A small 220 V motor has a stator with 24 slots. Each slot needs insulation between the steel and the enamelled copper coils.

- Stack: 70 mm long.
- Slot, measured from the stator's axis: 4.2 mm wide at radius 28.2 mm, with straight sides that open outward at 15 degrees to each other. They run into a round bottom of radius 3.1 mm about a centre at radius 36 mm.
- The coils enter through a 2 mm mouth on the inner side, which must stay open. A separate wedge shuts it later.
- At both ends of the stack, copper must stay at least 3 mm from the steel.
- Take no more than 0.35 mm from each side of the slot.
- Withstand a 1,500 V test, winding temperatures up to 130 °C and a varnish bake.
- 480,000 a year.

The liner has to be thin, tough enough for coils to be pulled over it, and cheap by the half million. Polyester film, cut on a steel-rule die and folded hot, does that.

I choose 0.25 mm. At 1,500 V the field is 6 kV/mm, while polyester film stands tens of kV/mm. The thickness also stays inside the 0.35 mm allowed, so the copper keeps its room.

The section is a U that follows the slot's sides and round bottom. Its legs end at radius 28.2 mm, under the tooth tips, so the mouth stays free for winding. Unfolded, it is a plain rectangle of about 25 × 78 mm. The 78 mm length leaves 4 mm standing out at each end of the stack, 1 mm more than the copper needs.

CAD program (OpenSCAD, mm):

```openscad
// Slot liner.

$fn = 96;

SLOTS = 24;
SLOT_CENTRE = 36;
SLOT_R = 3.1;
SLOT_START = 28.2;
LINER_T = 0.25;
LINER_L = 78;
eps = 0.01;

// A stator slot between teeth of even width.
module slot_outline(inset = 0, start = SLOT_START) {
    r = SLOT_R - inset;
    a = 180 / SLOTS;
    neck = r / cos(a) - (SLOT_CENTRE - start) * tan(a);
    sweep = 180 + 2 * a;
    steps = ceil($fn * sweep / 360);
    end = [for (i = [0 : steps])
        let (t = -90 - a + sweep * i / steps)
        [SLOT_CENTRE + r * cos(t), r * sin(t)]];
    polygon(concat(end, [[start, neck], [start, -neck]]));
}

linear_extrude(height = LINER_L, center = true)
    difference() {
        slot_outline();
        slot_outline(LINER_T, SLOT_START - eps);
    }
```
